If a robot arm overruns its outer limit, a urethane buffer must catch it before it hits the frame's end plate. This part holds the buffer at the right distance from that plate.

- Datum: the inner face of the end plate, mild steel, 9.5 mm thick.
- At the end of its normal stroke, the arm's flat front is 80.65 mm from the datum.
- It may run 10 mm further before it touches the buffer.
- The buffer is 40 mm in diameter and 40 mm long, with an M8 stud 10 mm long on its back.
- Fully squeezed, it pushes with 6 kN along its axis.
- The buffer must be replaceable; this part need not be.

Yearly need: 300.

The distances settle the length: 80.65 − 10 − 40 = 30.65 mm. What remains is a short block in pure compression, so it is sawn from round S235 bar and welded to the end plate.

A diameter of 38.1 mm backs the 40 mm buffer over nearly its whole face, so the urethane is not cut by an edge as it is squeezed. Round the thread about 1,090 mm² is left, and 6 kN gives 5.5 MPa.

The free end has a blind M8 thread on the axis, 12.5 deep for the 10 mm stud, so the buffer seats on its face before the stud bottoms. The drilled hole ends at about 16 mm. More than 14 mm of solid bar remains below it, and a worn buffer simply unscrews.

CAD program (OpenSCAD, mm):

```openscad
// Buffer post.

$fn = 96;
eps = 0.01;

T10 = 9.53;
T16 = 15.88;
M8_PITCH = 1.25;
M8_CORE = 6.8;
GUIDE_15_TOP = 24;
GUIDE_20_TOP = 30;
BUFFER_L = 40;
BUFFER_STUD = 8;
BUFFER_STUD_L = 10;
OVERRUN = 10;
MAIN_CROSS_RANGE = [-550, 150];
CROSS_Y = [-1361, 195];
END_PLATE_Y = CROSS_Y[0] - T10;
POST_D = 38.1;
MAIN_Y = -585;
LOWER_D = 50;
UPPER_D = 60;
UPPER_Y = -LOWER_D / 2 - GUIDE_15_TOP - UPPER_D / 2;
MAST_Y = UPPER_Y - UPPER_D / 2 - GUIDE_20_TOP;
MAST_FRONT = MAST_Y - T16;
POST_L = MAIN_Y + MAIN_CROSS_RANGE[0] + MAST_FRONT - OVERRUN - BUFFER_L - END_PLATE_Y;

// A hole that goes down from z = 0.
module bore(d, depth) {
    translate([0, 0, -depth])
        cylinder(d = d, h = depth + eps);
}

module tap_blind(d, core, pitch, length) {
    bore(d, length + 2 * pitch);
    bore(core, length + 5 * pitch);
}

difference() {
    cylinder(d = POST_D, h = POST_L);
    translate([0, 0, POST_L])
        tap_blind(BUFFER_STUD, M8_CORE, M8_PITCH, BUFFER_STUD_L);
}
```
